We need the housing around a 150 mm sanding disc. It also carries the work table and collects the dust. Datum: the motor's axis at the machine's front face.

The face has M5 threads 50 mm to each side, above and below. The abrasive's front is 44 mm forward. The bench is 106 mm below. Two feet, 10 mm across and 3.5 mm high, are glued under the guard 78 mm to each side and 32 mm forward. A flat cover, 166 mm wide, closes the front from 94 to 22 mm below the axis, on M4 screws 75 mm out and 49 mm down.

Table brackets bear on side faces 86 mm right and 100 mm left. Each needs an M6 clamp thread and a 6 mm pin. Forward/down, right: 32.8/30.9 and 25.4/23.6; left: 22.3/16.7 and 28.5/27.5. The table tilts 0 to 45 degrees, wants a scale on the left, and loads the clamps with 617 N between them. It tilts about its inner edge, 45.5 mm forward and 10.5 mm down. The left bracket's pointer reaches 39 mm from that edge; with the table level it points toward the machine, 36 degrees below the horizontal.

The dust hood's mouth, on the left, spans 3 to 31 mm forward and 56 to 90 mm down. 20,000 a year.

One part has to be duct, guard and table mount, so it is die cast in A380 aluminium. Only the faces and holes that matter are machined. The back is 3 mm thick; the walls grow with the draft from about 3.5 mm at the front to 5 mm at the back.

Above the cover the rim is only 38 mm deep, so the abrasive stands 6 mm proud and work can reach it. Below, the chamber is 45.5 mm deep, which leaves 1.5 mm between abrasive and cover.

Pads at the sides are faced at 86 and 100 mm. The right one is solid and the left cored; both keep roughly 8 mm of metal for the M6 threads. Each pad is faced, drilled and tapped in one set-up, so pin and clamp agree. The left one also gets a tick every 5 degrees.

A 26 x 32.5 mm window in the left wall lies inside the hood's mouth. A 44 mm hole at the back lets the motor's shaft through and air in.

CAD program (FreeCAD, mm):

```python
"""Disc guard. From the motor's axis at the machine's front face, x points right, y up and z forward.

base_z, motor_z and pivot_z are heights above the bench; pivot_y counts toward the rear from the front face.
"""

import FreeCAD as App
import Part
from FreeCAD import Vector
from math import cos, radians, sin, tan

base_z = 3
motor_z = 106
guard_r, guard_depth, guard_plate, guard_draft, pad_x, left_pad_x = 85, 38, 3, 0.8, 86, -100
sole_x = 78
chamber_low, chamber_high, chamber_depth = 12 - motor_z, 84 - motor_z, 45.5
guard_holes = [(x, y) for x in (-50, 50) for y in (-50, 50)]
disc_cover_holes, cover_boss_depth = [(x, -49) for x in (-75, 75)], 15
dust_window, dust_window_r, dust_window_x = (chamber_low + 4.5, 5, -57, 31), 7, -78  # corner to corner in the left wall
pivot_y = -45.5
pivot_z = 95.5
tilt_to = 45
arc_r = 24
right_stud, right_pin, left_stud, left_pin = -58, -33, -15, -45  # degrees about the table's edge
index_angle, scale_r, tick_width, tick_depth = -36, 38.5, 1, 0.3
side_view = App.Rotation(Vector(1, 1, 1), 120)  # turns x to y, y to z and z to x


def polar(r, angle, at=(0, 0)):
    return at[0] + r * cos(radians(angle)), at[1] + r * sin(radians(angle))


def outline(*sides):
    """A closed wire of straight sides (x0, y0, x1, y1); tangent arcs bridge the gaps between them."""
    edges = []
    for side, following in zip(sides, sides[1:] + sides[:1]):
        start, end = Vector(side[0], side[1], 0), Vector(side[2], side[3], 0)
        edges.append(Part.LineSegment(start, end).toShape())
        arc_end = Vector(following[0], following[1], 0)
        chord = arc_end - end
        if chord.Length > 1e-6:
            along = (end - start).normalize()
            middle = end + (along * chord.Length + chord) * (0.5 / (1 + along.dot(chord) / chord.Length))
            edges.append(Part.Arc(end, middle, arc_end).toShape())
    return Part.Wire(edges)


def patch(x0, y0, x1, y1, r=0, inset=0):
    """A rectangular wire, from corner to corner."""
    x0, y0, x1, y1, r = x0 + inset, y0 + inset, x1 - inset, y1 - inset, max(r - inset, 0)
    return outline(
        (x0 + r, y0, x1 - r, y0),
        (x1, y0 + r, x1, y1 - r),
        (x1 - r, y1, x0 + r, y1),
        (x0, y1 - r, x0, y0 + r),
    )


def arch(half, low, r=0, inset=0):
    """A wire with a half round top about the motor's axis; r rounds the lower corners."""
    half, low, r = half - inset, low + inset, max(r - inset, 0)
    return outline(
        (-half, 0, -half, low + r),
        (-half + r, low, half - r, low),
        (half, low + r, half, 0),
    )


def rise(profile, z0, z1, draft=0, r=0):
    """Lofts the profile from z0 to z1, narrowing by the draft; r rounds the edges at z1."""
    start, end = profile(0), profile(abs(z1 - z0) * tan(radians(draft)))
    start.translate(Vector(0, 0, z0))
    end.translate(Vector(0, 0, z1))
    solid = Part.makeLoft([start, end], True, True)
    if r:
        edges = [e for e in solid.Edges if all(abs(v.Z - z1) < 1e-6 for v in e.Vertexes)]
        solid = solid.makeFillet(r, edges)
    return solid


def posts(d, z0, z1, spots=((0, 0),), draft=1):
    """Round tapered posts, d across at z0 and narrowing by the draft toward z1."""
    height = abs(z1 - z0)
    direction = Vector(0, 0, 1 if z1 > z0 else -1)
    return [
        Part.makeCone(d / 2, d / 2 - height * tan(radians(draft)), height, Vector(x, y, z0), direction)
        for x, y in spots
    ]


def on_arc(angle, r=arc_r):
    """Where a table stud, pin or tick lies on the guard's side."""
    y, z = polar(r, angle, (pivot_y, pivot_z))
    return z - motor_z, -y


ticks = [(index_angle + tilt, 3 if tilt % 15 else 5) for tilt in range(0, tilt_to + 1, 5)]
machined = True

bottom, inside = base_z - motor_z, guard_r - 3.5
guard = rise(lambda inset: arch(guard_r, bottom, inset=inset), 0, chamber_depth, guard_draft)

wall = inside - 0.5
guard = guard.cut(
    rise(lambda inset: arch(wall, chamber_low + 3, 4, inset), chamber_depth, guard_plate, 1.3, r=1.5)
)

leg_x = sole_x - 5.5


def legs(inset):
    """Soles for the front feet."""
    leg, side = leg_x - inset, wall - inset
    foot, low, high = bottom - 9 + inset, bottom + 3 + inset, chamber_low - inset
    inner_r, r = 1.2 + inset, 2 - inset
    return outline(
        (leg, foot, leg, low - inner_r),
        (leg + inner_r, low, side - r, low),
        (side, low + r, side, high - r),
        (side - r, high, r - side, high),
        (-side, high - r, -side, low + r),
        (r - side, low, -leg - inner_r, low),
        (-leg, low - inner_r, -leg, foot),
        (-leg, foot, leg, foot),
    )


guard = guard.cut(rise(legs, chamber_depth, guard_plate, 1.3, r=1.5))

# only the dust chamber stands proud of the disc
for area in ((-100, chamber_high, 100, 100), (-100, bottom - 9, 100, chamber_low + 0.2)):
    guard = guard.cut(rise(lambda inset: patch(*area, inset=inset), chamber_depth, guard_depth, 4))

# pads for the table's brackets
for pad in ((inside - 4, -38, pad_x + 1.2, -10, 2), (left_pad_x - 1.2, -38, -inside - 0.5, -1, 2)):
    guard = guard.fuse(rise(lambda inset: patch(*pad, inset=inset), 0, guard_depth, 1))

# the left one is cored
core = (left_pad_x + 7.5, -35, -inside - 2, -4, 1.5)
guard = guard.cut(rise(lambda inset: patch(*core, inset=inset), 0, guard_depth - 3, 1.5))

# bosses for the cover
for x, y in disc_cover_holes:
    boss = (x - 8, y - 6.5, x + 8, y + 6.5, 3)
    guard = guard.fuse(rise(lambda inset: patch(*boss, inset=inset), guard_plate, chamber_depth, 1.3))
guard = guard.removeSplitter()

guard = (
    guard.cut(posts(3.1, chamber_depth, chamber_depth - 9, disc_cover_holes, 1.5))
    .cut(posts(7.5, 0, chamber_depth - cover_boss_depth, disc_cover_holes, 2))
    .cut(posts(44, guard_plate, 0, draft=4))
    .cut(posts(6, guard_plate, 0, guard_holes, 4))
)

if machined:
    guard = guard.common(Part.makeBox(pad_x - left_pad_x, 400, 200, Vector(left_pad_x, -200, -100)))
    for side, x, angles in ((1, pad_x, (right_stud, right_pin)), (-1, left_pad_x, (left_stud, left_pin))):
        guard = guard.cut(
            [Part.makeCylinder(6 / 2, 11, Vector(x, *on_arc(angle)), Vector(-side, 0, 0)) for angle in angles]
        )
    guard = guard.cut(
        [
            Part.makeCylinder(4 / 2, cover_boss_depth, Vector(x, y, chamber_depth), Vector(0, 0, -1))
            for x, y in disc_cover_holes
        ]
    )
    window = Part.Face(patch(*dust_window, dust_window_r)).extrude(Vector(0, 0, -10))
    window.Placement = App.Placement(Vector(dust_window_x, 0, 0), side_view)
    guard = guard.cut(window)

    # the table's scale, a tick each 5 degrees
    scale = []
    for angle, length in ticks:
        slot = outline((0, -tick_width / 2, length, -tick_width / 2), (length, tick_width / 2, 0, tick_width / 2))
        tick = Part.Face(slot).extrude(Vector(0, 0, tick_depth))
        tick.Placement = App.Placement(
            Vector(left_pad_x, *on_arc(angle, scale_r)),
            App.Rotation(Vector(1, 0, 0), angle - 90) * side_view,
        )
        scale.append(tick)
    guard = guard.cut(scale)

result = guard.removeSplitter()
Part.show(result)
```
